**Link between worm wheel and line spool in a rover's winch**

- Datum: face of the fixed axle's 9 mm collar; z toward the spool.
- Axle: bronze, 5.97 mm across, from z = 0. Behind the collar stands a boss 10 mm across. A retaining washer sits at z = 17.5.
- Worm wheel: pitch diameter 28.8 mm, bore 21 mm, 5 mm wide, from z = -4 to 1. A tolerance ring, 19 × 21 × 5 mm, grips between it and this part, and slips at 3.2 N m ±15%. The mesh pushes the wheel toward -z.
- Worm: comes within 13.8 mm of the axis.
- Roller clutch: 10 × 14 × 12 mm, at z = 3.4 to 15.4. Its rollers run directly on this part. The spool starts at z = 1.4.
- Gearbox floor: z = -8.6.
- Line pull: 100 N, with jerks to 315 N, anywhere from z = 8.3 to 18.3. Speed 7.5 rpm, in grease.
- 3 a year.

The clutch's rollers wedge on this surface, so it has to be as hard as a bearing race. That settles 100Cr6: turned, hardened, then ground on journal, hub and bore.

The journal is 9.995 mm across. The 6 mm bore runs on the axle for 17.35 mm, which leaves 0.15 mm of end float to the washer. A jerk presses it with 315 / (6 × 17.35) = 3 MPa on average. It also tilts the sleeve, as the worm wheel overhangs the bore: the teeth push back with 3,680 / (14.4 × cos 20°) = 272 N at z = -1.5. About the bore's middle that makes up to 315 × 9.6 + 272 × 10.2 = 5,800 N mm, which adds 6 × 5,800 / (6 × 17.35²) = 19 MPa at the ends. Greased bronze bears these 22 MPa at so low a speed.

The worm wheel has to sit beside the axle's boss, so the 19 mm hub is dished back over it, with a wall of 1.2 mm. This saves the length that a wheel in front of the boss would need. The web is also 1.2 mm: at the ring's highest slip its shear is 3,680 / (2π × 5² × 1.2) = 20 MPa.

A shoulder of 22.6 mm stops the wheel on the side toward which the mesh pushes it. It stays 2.5 mm clear of the worm.

CAD program (CadQuery, mm):

```python
"""Spool sleeve. Its dished hub carries the worm wheel, and its journal is the roller clutch's race.

z = 0 is the back of the gearbox; the axle collar's face, the brief's datum, is at z = 9.8.
"""

import cadquery as cq

PLAY = 0.3                   # between the winch motor and the wall behind it
END_FLOAT = 0.15             # of the sleeve between collar and washer
WORM_WHEEL_T = 5
CLUTCH = (10, 14, 12)
WINCH_MOTOR_D = 16
WORM_AT = WINCH_MOTOR_D / 2 + PLAY
AXLE_BOSS_H = 9
AXLE_D = 6
AXLE_COLLAR_T = 0.8
SLEEVE_D, SLEEVE_HUB, SLEEVE_SHOULDER, SLEEVE_LIP, SLEEVE_WALL = CLUTCH[0], 19, 22.6, 0.8, 1.2
SLEEVE_AT, WORM_WHEEL_AT = AXLE_BOSS_H + AXLE_COLLAR_T, WORM_AT - WORM_WHEEL_T / 2
SPOOL_BUSH = 2
SPOOL_LIP = 2.1
SPOOL_AT = SLEEVE_AT + SLEEVE_WALL + 0.2
WASHER_AT = SPOOL_AT + SPOOL_BUSH + CLUTCH[2] + SPOOL_LIP
LEAD = 0.3                                       # lead-in chamfers


def half_section(points):
    """The (radius, z) outline of a round piece."""
    return cq.Workplane("XZ").polyline(points).close()


SLEEVE_JOURNAL, SLEEVE_END = SLEEVE_D - 0.005, WASHER_AT - END_FLOAT


def sleeve_section(stock=0):
    """From its free end; stock is left on journal, hub and bore, for grinding. The mesh presses the wheel on the hub's shoulder."""
    journal, hub, shoulder, bore = SLEEVE_JOURNAL / 2 + stock, SLEEVE_HUB / 2 + stock, SLEEVE_SHOULDER / 2, AXLE_D / 2 - stock
    web, foot, dish = SLEEVE_AT + SLEEVE_WALL, WORM_WHEEL_AT - SLEEVE_LIP, SLEEVE_HUB / 2 - SLEEVE_WALL
    outside = [(journal - LEAD - stock, SLEEVE_END), (journal, SLEEVE_END - LEAD - stock), (journal, web), (hub - 0.2 - stock, web), (hub, web - 0.2 - stock), (hub, WORM_WHEEL_AT), (shoulder, WORM_WHEEL_AT), (shoulder, foot)]
    return outside, [(dish, foot), (dish, SLEEVE_AT), (bore + LEAD + stock, SLEEVE_AT), (bore, SLEEVE_AT + LEAD + stock), (bore, SLEEVE_END)]


outside, inside = sleeve_section()
sleeve = half_section(outside + inside).revolve(360, (0, 0, 0), (0, 1, 0))

result = sleeve
```
